The lid closes a slide-in drone battery for good, over a lithium polymer stack 45 mm wide, 88 mm long and 29 mm thick that may swell with age, and it must not feed a fire. It sits on a tray with a rim of 49 x 104 mm, 3.5 mm corners and 1 mm walls; from that rim the cells rise 9.2 mm, starting 11 mm behind the front end, a circuit board 43 mm wide rises as high with its front face 7 mm behind that end, and the drone's deck, along which the pack slides, lies 12 mm up. The pack is pulled out by hand at -10 to 40 °C, and 500,000 lids are needed a year.

Fire decides the material: a flame-retardant PC-ABS, the V0 grade, which can also be welded ultrasonically to a tray of the same plastic. The grade must be rated V0 at the lid's 1 mm wall; many are so only from 1.5 mm. A weld suits a pack that must never be opened. An ultrasonic weld needs a ridge that melts first, which a flat rim would lack. So one runs all round the lid's rim, 0.4 mm high and 0.5 mm wide at its foot.

The lid is 11.6 mm high, which leaves 0.4 mm to slide under the deck, or 0.3 mm if all of the molten ridge stays in the seam. With a 1 mm wall there is 1.4 mm over the cells for swelling, 4.8% of their 29 mm. That is too little: pouch cells may grow by about 10% over their life, here 2.9 mm, and would press the lid against the deck. No lid can cure that, since the deck lies only 2.8 mm above the cells. The cells' designer is therefore asked for a stack of 27.6 mm, which may grow by 2.8 mm and has 2.8 mm over it. At the same length and width it holds about 5% less charge. The lid suits it without a change, and must not be closed over the 29 mm stack. The sides taper by 0.6 degrees for the mould, and the top edges are rounded to 1.5 mm, so the pack enters its bay easily.

Four ribs, two at each end, run on 1.5 mm below the seam as tongues. They sit just inside the tray's end walls and keep the rims in line lengthwise during the weld. With these alone the lid could slip sideways by 0.9 mm, nearly its whole 1 mm wall, and then only the cells would stop it. So four more such ribs with tongues stand just inside the tray's long walls, 4 and 100.4 mm behind the front end, and leave it 0.1 mm to either side. They stand clear of the board by 2.4 mm and of the cells by 0.8 mm.

CAD program (FreeCAD, mm):

```python
"""Battery lid, in the drone's coordinates: the tray's rim lies at z = 57 and its front end at y = -21."""

import math
import FreeCAD as App
import Part
from FreeCAD import Vector

Z = Vector(0, 0, 1)
DRAFT = 0.6
DECK_Z = 69
PACK_HALF, PACK_FRONT, PACK_BACK, PACK_WALL = 24.5, -21, 83, 1
PACK_SEAM = 57
PACK_TOP = DECK_Z - 0.4
RIDGE_H, RIDGE_W = 0.4, 0.5
SIDE_RIBS = [PACK_FRONT + 4, PACK_FRONT + 100.4]  # before the board and behind the cells


def outline(at, length, width, corner=0.0):
    """A level rectangle around that point, with rounded corners if asked."""
    x, y = length / 2 - corner, width / 2 - corner
    centres = [at + Vector(*p) for p in ((x, y, 0), (-x, y, 0), (-x, -y, 0), (x, -y, 0))]
    if not corner:
        return Part.makePolygon(centres + centres[:1])
    arcs = [Part.makeCircle(corner, c, Z, 90 * i, 90 * i + 90) for i, c in enumerate(centres)]
    edges = []
    for arc, following in zip(arcs, arcs[1:] + arcs[:1]):
        start = arc.valueAt(arc.LastParameter)
        end = following.valueAt(following.FirstParameter)
        edges += [arc, Part.makeLine(start, end)]
    return Part.Wire(edges)


def pad(at, length, width, height, corner=0.0, draft=DRAFT):
    """A drafted rib, pad or pocket, of that size at its root; a negative height hangs down."""
    less = 2 * abs(height) * math.tan(math.radians(draft))
    root = outline(Vector(*at), length, width, corner)
    tip = outline(Vector(*at) + Z * height, length - less, width - less, corner and max(corner - less / 2, 0.2))
    return Part.makeLoft([root, tip], True, True)


def both(*shapes):
    return [*shapes, *(shape.mirror(Vector(0, 0, 0), Vector(1, 0, 0)) for shape in shapes)]


def pack(to, inset=0.0):
    """The battery case from its seam to that height."""
    top = to - inset
    part = pad((0, (PACK_FRONT + PACK_BACK) / 2, PACK_SEAM), 2 * (PACK_HALF - inset), PACK_BACK - PACK_FRONT - 2 * inset, top - PACK_SEAM, 3.5 - inset)
    return part.makeFillet(1.5 - inset, [e for e in part.Edges if e.CenterOfMass.z > top - 0.01])


def weld_ridge():
    """The ridge along the middle of the lid's rim; it melts first in the ultrasonic weld, and lets the rims meet."""
    sides = []
    for side in (1, -1):
        inset = (PACK_WALL - side * RIDGE_W) / 2
        sides.append(pad((0, (PACK_FRONT + PACK_BACK) / 2, PACK_SEAM), 2 * (PACK_HALF - inset), PACK_BACK - PACK_FRONT - 2 * inset, -RIDGE_H, 3.5 - inset, side * 30))
    outer, inner = sides
    return outer.cut(inner)


def make_battery_lid():
    lid = pack(PACK_TOP).cut(pack(PACK_TOP, PACK_WALL))
    ribs, tongues = [], []
    for y, way in ((PACK_FRONT, 1), (PACK_BACK, -1)):  # ribs run on as tongues that locate the lid lengthwise in the tray
        ribs += both(pad((17, y + way * 1.6, PACK_TOP - 0.5), 1.2, 2.2, PACK_SEAM - PACK_TOP + 0.5))
        tongues += both(pad((17, y + way * 1.85, PACK_SEAM), 0.95, 1.45, -1.5))
    for y in SIDE_RIBS:  # these locate it sideways; their roots lie lower, to stay inside the rounded corners
        ribs += both(pad((PACK_HALF - 1.6, y, PACK_TOP - 0.7), 2.2, 1.2, PACK_SEAM - PACK_TOP + 0.7))
        tongues += both(pad((PACK_HALF - 1.85, y, PACK_SEAM), 1.45, 0.95, -1.5))
    lid = lid.multiFuse(ribs).removeSplitter()
    lid = lid.multiFuse(tongues).removeSplitter()
    return lid.fuse(weld_ridge()).removeSplitter()


result = make_battery_lid()
Part.show(result)
```
